- Floor of a benchtop recirculating chiller. It carries the machine on feet and castors.
- Datum: bench level under the middle of the cabinet's front; x right, y back, z up, in mm. The underside lies at z 26.
- Feet with M6 studs: x ±138, y 67. Castors, M4: x ±137.5, y 392 and 428.
- Compressor, 11 kg, on four M6 mounts: x ±72, y 198 and 368.
- Cross walls, M4: x ±95, y 49.5 and 434. Valve bracket, M4: x 98 and 111, y 258.
- Side panels, inner faces at x ±154, M4 from below: x ±140, y 132 and 362.
- Rear grille, seated at y 465, M4: x ±120, z 44.
- Fingers must reach behind the front flap, which ends at y 23.5.
- The full machine weighs 427 N; the user raises its front edge with 188 N.
- 2,000 a year.

This floor carries an 11 kg compressor between feet and castors 343 mm apart. It is 2 mm galvanised steel, laser-cut and bent. Left flat, it could sag 108 x 343³ / (48 x 210,000 x 205) = 2.1 mm. Side flanges 20 mm high make it some forty times as stiff from front to back. Across, the plate still bends between them. The compressor's mounts stand 80 mm inside the flanges, and a strip 343 mm wide sags there by some 54 x 80² x (3 x 303 - 4 x 80) / (6 x 210,000 x 229) = 0.7 mm.

The rear flange is 28 mm high, because the grille's screws sit at z 44. It stops short of the side flanges, so no two bends meet in a corner. The width of 307 mm leaves 0.5 mm to each side panel.

A notch 144 mm wide gives fingers 13 mm behind the flap. When the front is raised there, the plate acts 13 mm ahead of the wall's screws: 188 x 13 / (144 x 2² / 6) = 25 MPa. Square laser-cut edges can cut fingers under this load. The notch's edges are therefore deburred and rounded to 0.5 mm, above and below. Its inner corners have a radius of 3 mm, so that the rounding runs through them.

Two millimetres hold only two turns of an M6 thread. Feet, mounts, castors, panels and grille therefore get holes for clinch nuts, 8.7 mm for M6 and 5.4 mm for M4.

CAD program (CadQuery, mm):

```python
"""Base."""

import cadquery as cq

WIDTH = 310
BOTTOM = 25
WAIST_REAR = 465
SKIN_FRONT, SKIN_REAR = 24, 470  # ends of the side panels
SEAM = 0.5
SKIN = 1
PLATE = 2
BASE_Z = BOTTOM + SKIN
FLOOR = BASE_Z + PLATE
CHASSIS_X = WIDTH / 2 - SKIN - SEAM
FRONT_WALL_Y, REAR_WALL_Y = 37.5, 446  # outer faces
PANEL_Y = (SKIN_FRONT + SKIN_REAR) / 2
FOOT_X = 138
FOOT_Y = 67
CASTOR_X = 137.5
CASTOR_Y = 410
CLEAR_4 = 4.5
CLINCH = {3: (4.2, 6.3, 1.5), 4: (5.4, 7.9, 2), 6: (8.7, 11, 4)}  # hole, body, height
NOTCH_W = 144
NOTCH_R, EDGE_R = 3, 0.5  # the notch's inner corners, and its edges above and below
POT_Y = 283
MOUNTS = [(x, POT_Y + y) for x in (-72, 72) for y in (-85, 85)]
BRACKET_Y = 272

WALL_SCREWS = [(x, y) for y in (FRONT_WALL_Y + 12, REAR_WALL_Y - 12) for x in (-95, 95)]
PANEL_SCREWS = [(x, PANEL_Y + y) for x in (-140, 140) for y in (-115, 115)]
CASTOR_SCREWS = [(x, CASTOR_Y + y) for x in (-CASTOR_X, CASTOR_X) for y in (-18, 18)]
FEET = [(x, FOOT_Y) for x in (-FOOT_X, FOOT_X)]
GRILLE_SCREWS = [(x, 44) for x in (-120, 120)]  # x and z
BRACKET_SCREWS = [(x, BRACKET_Y - 14) for x in (98, 111)]


def block(xs, ys, zs):
    return cq.Workplane("XY", origin=(xs[0], ys[0], zs[0])).box(
        xs[1] - xs[0], ys[1] - ys[0], zs[1] - zs[0], centered=False
    )


# floor with its side flanges
tray = (
    block((-CHASSIS_X, CHASSIS_X), (26, WAIST_REAR - 6), (BASE_Z, 46))
    .edges("|Y and <Z")
    .fillet(2 * PLATE)
    .cut(
        block((-CHASSIS_X + PLATE, CHASSIS_X - PLATE), (26, WAIST_REAR - 6), (FLOOR, 46))
        .edges("|Y and <Z")
        .fillet(PLATE)
    )
)

# rear flange
flange = (
    block((-140, 140), (WAIST_REAR - 10, WAIST_REAR), (BASE_Z, 54))
    .edges("|X and >Y and <Z")
    .fillet(2 * PLATE)
    .cut(
        block((-140, 140), (WAIST_REAR - 10, WAIST_REAR - PLATE), (FLOOR, 54))
        .edges("|X and >Y and <Z")
        .fillet(PLATE)
    )
)

grille_holes = (
    cq.Workplane("XZ", origin=(0, WAIST_REAR, 0))
    .pushPoints(GRILLE_SCREWS)
    .circle(CLINCH[4][0] / 2)
    .extrude(2 * PLATE, both=True)
)

base = (
    tray.union(flange)
    .cut(
        block((-NOTCH_W / 2, NOTCH_W / 2), (0, FRONT_WALL_Y - 1), (BASE_Z, FLOOR))
        .edges("|Z and >Y")
        .fillet(NOTCH_R)
    )  # fingers hook behind the flap
    .edges(cq.selectors.BoxSelector((-1, FRONT_WALL_Y - 2, BASE_Z - 1), (1, FRONT_WALL_Y, FLOOR + 1)))
    .fillet(EDGE_R)  # runs on round the notch's corners and along its sides
    .cut(grille_holes)
    .copyWorkplane(cq.Workplane("XY"))
    .pushPoints(WALL_SCREWS + BRACKET_SCREWS)
    .circle(CLEAR_4 / 2)
    .cutThruAll()
    .copyWorkplane(cq.Workplane("XY"))
    .pushPoints(PANEL_SCREWS + CASTOR_SCREWS)
    .circle(CLINCH[4][0] / 2)
    .cutThruAll()
    .copyWorkplane(cq.Workplane("XY"))
    .pushPoints(FEET + MOUNTS)
    .circle(CLINCH[6][0] / 2)
    .cutThruAll()
)

result = base
```
